Design the piston of a double-acting gripper cylinder. Zero is the face that sits on the rod's shoulder.

The cylinder is 66 mm in bore. Its floor and the cover are 23.3 mm apart; the piston itself must end the 14 mm stroke. The cover's stop face spans 34 to 58 mm diameter; air enters through it at radius 26. Outside it, the cover's rim hangs 0.8 mm lower, out to the wall. On the floor, air enters from a pocket 1.3 mm high at the wall.

The hardened rod has a 23.96 mm seat, 6.3 mm long. A 32 mm nut must bear at height 7. A 2 mm spring pin in the rod at 90°, height 1.3, reaching radius 13.65, sets the angle; its free end is up to 2.4 mm across.

Magnetic switches sit outside the cylinder at 45°, 135° and 292°; each needs a 6 × 3 mm magnet facing it. A side load of 2,400 N must not bring metal against the wall.

Air: 0.8 MPa, up to 2,545 N. Build 500 a year.

Total height follows from the stroke: 23.3 − 14 = 9.3 mm. The piston is turned from 6061-T6 to keep the moving mass down, with rim, bore and all three grooves cut in one chucking so that they run true.

The rim is 65.6 mm, 0.2 mm off the wall. A guide ring in the lower groove takes the side load and an O-ring above it seals. The ring's groove starts 1.3 mm up, at the top of the air pocket. A third groove, in the bore, seals against the rod.

Raised lands, 38 mm across below and 44 mm above, do the stopping. The faces outside them are set back 0.3 and 1 mm, so air can spread over them; the 1 mm also clears the cover's rim, by 0.2 mm. A 4 mm channel carries it across the upper land.

The nut sits in a 33 mm recess. The magnets lie in 6.2 mm pockets at radius 26.4, 1.7 mm inside the seal groove, and a slot over the pin keeps them facing the switches.

The part in CadQuery (millimetres):

```python
"""Piston. A disc with a stop land on each side, clamped against the rod's shoulder; only its guide ring and seal touch the cylinder"""

import math
import cadquery as cq

TOP_Z = 56
FLOOR_Z = 29.5  # cylinder floor
PISTON_STROKE = 14
EDGE = 0.3
SWITCH_ANGLE = 292
C_SLOT_ANGLES = (45, 135)
PISTON_GROOVE = (62.45, 2.5)
HUB_GROOVE = (26.4, 2)
SPIGOT_H = 4
DISH_DEPTH = 0.8
JAW_STEP = 3.2
WEDGE_Z = JAW_STEP + PISTON_STROKE
ROD_L = FLOOR_Z + PISTON_STROKE - WEDGE_Z
SEAT_D = 24
PISTON_Z = WEDGE_Z + ROD_L
PISTON_D = 65.6
PISTON_H = TOP_Z - SPIGOT_H + DISH_DEPTH - PISTON_Z
LOWER_RELIEF, UPPER_RELIEF, LOWER_STOP_D, UPPER_STOP_D = 0.3, 1, 38, 44
BAND_GROOVE = (62.85, 2.5)
BAND_Z, PISTON_SEAL_Z = 2.55, 6.05
HUB_H, HUB_SEAL_Z = 7, 4.5
NUT_SEAT_D = 33
PIN_SLOT_W, PIN_SLOT_AT, PIN_SLOT_DEPTH = 2.5, 14, 2.6
BLEED_W = 4
MAGNET_H = 3
MAGNET_AT = 26.4
MAGNET_POCKET_D = 6.2
MAGNET_ANGLES = (*C_SLOT_ANGLES, SWITCH_ANGLE)


def polar(radius, angle):
    return radius * math.cos(math.radians(angle)), radius * math.sin(math.radians(angle))


def groove_corners(from_d, groove, z):
    """Corners (radius, z) of an O-ring groove, going up."""
    d, w = groove
    return [(from_d / 2, z - w / 2), (d / 2, z - w / 2), (d / 2, z + w / 2), (from_d / 2, z + w / 2)]


bore, rim, low, high = SEAT_D / 2, PISTON_D / 2, LOWER_RELIEF, PISTON_H - UPPER_RELIEF
profile = [
    (bore + EDGE, 0), (LOWER_STOP_D / 2, 0), (LOWER_STOP_D / 2, low), (rim - EDGE, low), (rim, low + EDGE),
    *groove_corners(PISTON_D, BAND_GROOVE, BAND_Z), *groove_corners(PISTON_D, PISTON_GROOVE, PISTON_SEAL_Z),
    (rim, high - EDGE), (rim - EDGE, high), (UPPER_STOP_D / 2, high),
    (UPPER_STOP_D / 2, PISTON_H), (NUT_SEAT_D / 2 + EDGE, PISTON_H), (NUT_SEAT_D / 2, PISTON_H - EDGE),
    (NUT_SEAT_D / 2, HUB_H), (bore, HUB_H),
    *groove_corners(SEAT_D, HUB_GROOVE, HUB_SEAL_Z)[::-1], (bore, EDGE),
]
piston = cq.Workplane("XZ").polyline(profile).close().revolve(360, (0, 0), (0, 1))

# Magnet pockets, and a channel that lets air across the upper stop
magnets = (
    cq.Workplane("XY", origin=(0, 0, high - MAGNET_H))
    .pushPoints([polar(MAGNET_AT, a) for a in MAGNET_ANGLES])
    .circle(MAGNET_POCKET_D / 2)
    .extrude(MAGNET_H)
)
bleed = cq.Workplane("XY", origin=(0, 0, high)).rect(BLEED_W, PISTON_D).extrude(UPPER_RELIEF)
piston = piston.cut(magnets).cut(bleed)

# Slot for the locating pin
pin_slot = (
    cq.Workplane("XY")
    .center(0, PIN_SLOT_AT / 2)
    .slot2D(PIN_SLOT_AT + PIN_SLOT_W, PIN_SLOT_W, 90)
    .extrude(PIN_SLOT_DEPTH)
)

result = piston.cut(pin_slot)
```
